- Holds electric leads beside a landing leg, so that their weight doesn't hang on their sockets. 2000 a year.
- Datum: the leg's axis. The leg is a plain tube, 22.225 mm across, open at one end during assembly and without holes to spare.
- It holds either one battery lead, 10.5 across, or a bundle of five leads of 3 to 5 mm that fills a 14.2 circle.
- Leads arrive with their plugs fitted, so nothing can be threaded.
- It may not slide down under vibration or scratch the tube.
- Sun, spray, 35 °C days.

With no holes to use and a tube that mustn't be scratched, the clip should hold by its own stretch. TPE does that, and moulds in one simple draw.

One ring is moulded with a 21.5 mm bore and pushed over the tube's end. The 0.7 mm of stretch grips the leg.

Beside it, 23 mm from the leg's axis, sits an eye of 14.5 mm. That just takes the bundle's 14.2 mm circle, and the battery lead with room to spare. A 4 mm mouth on the far side springs open, so leads go in sideways with their plugs on. The mouth is a compromise: it holds the battery lead safely, but a single lead of 3 or 4 mm can still work its way out.

The eye guides the leads but can't carry them. It is 4 mm wider than the battery lead and 0.3 mm wider than the bundle, so on its own it would let both slide through, and their weight would hang on the sockets. At every clip, a black, UV-resistant cable tie, 4.8 mm wide, therefore goes round the battery lead or bundle, pulled tight right above the eye, with its head toward the leg. That takes 2000 bought ties a year, put on once the leads lie in their eyes. With the tie's head, a lead or bundle measures about 17 mm across, more than the 14.5 mm eye, and the head rests where the web backs the eye. Over the mouth, the soft ends could spread and let it through. A thin lead that slips out of the mouth still hangs from the tie.

The clip is 5 mm wide, with walls of 1.6 to 1.9 mm, thin enough to stretch by hand. A web 2.5 mm thick joins ring and eye. The faces taper by 1° from the middle, where the mould parts.

The part in FreeCAD (millimetres):

```python
"""Lead clip."""

import math
import FreeCAD as App
import Part
from FreeCAD import Vector

CLIP_W = 5
LEG_D = 22.225
LEAD_EYE, LEAD_MOUTH, LEAD_DROP = 14.5, 4, 23
Z = Vector(0, 0, 1)


def tan(a):
    return math.tan(math.radians(a))


def rod(at, way, d, length, draft=0.0):
    """A round pin from at along way, which narrows by its draft."""
    if draft:
        return Part.makeCone(d / 2, d / 2 - length * tan(draft), length, Vector(*at), way)
    return Part.makeCylinder(d / 2, length, Vector(*at), way)


def block(x0, x1, y0, y1, z0, z1):
    return Part.makeBox(abs(x1 - x0), abs(y1 - y0), abs(z1 - z0), Vector(min(x0, x1), min(y0, y1), min(z0, z1)))


LEG_GRIP = LEG_D - 0.7  # the ring is stretched from this size onto the tube
tube = LEG_D
grip = LEG_GRIP
eye_d = LEAD_EYE  # it only guides the leads: a cable tie right above it carries them
drop = LEAD_DROP
mouth = LEAD_MOUTH

h = CLIP_W / 2
y0 = 2.5 / 2
y1 = y0 - h * tan(1)
bar = Part.Face(Part.makePolygon([
    Vector(0, -y0, 0),
    Vector(0, y0, 0),
    Vector(0, y1, h),
    Vector(0, -y1, h),
    Vector(0, -y0, 0),
])).extrude(Vector(drop, 0, 0))

half = rod((0, 0, 0), Z, tube + 2 * 1.5, h, 1).multiFuse([
    rod((drop, 0, 0), Z, eye_d + 2 * 1.6, h, 1),
    bar,
]).removeSplitter()
clip = half.fuse(half.mirror(Vector(0, 0, 0), Z)).removeSplitter()

clip = clip.cut(rod((0, 0, -CLIP_W), Z, grip, 2 * CLIP_W))
clip = clip.cut(rod((drop, 0, -CLIP_W), Z, eye_d, 2 * CLIP_W))
if mouth:
    clip = clip.cut(block(drop, drop + eye_d, -mouth / 2, mouth / 2, -CLIP_W, CLIP_W))

result = clip.removeSplitter()
Part.show(result)
```
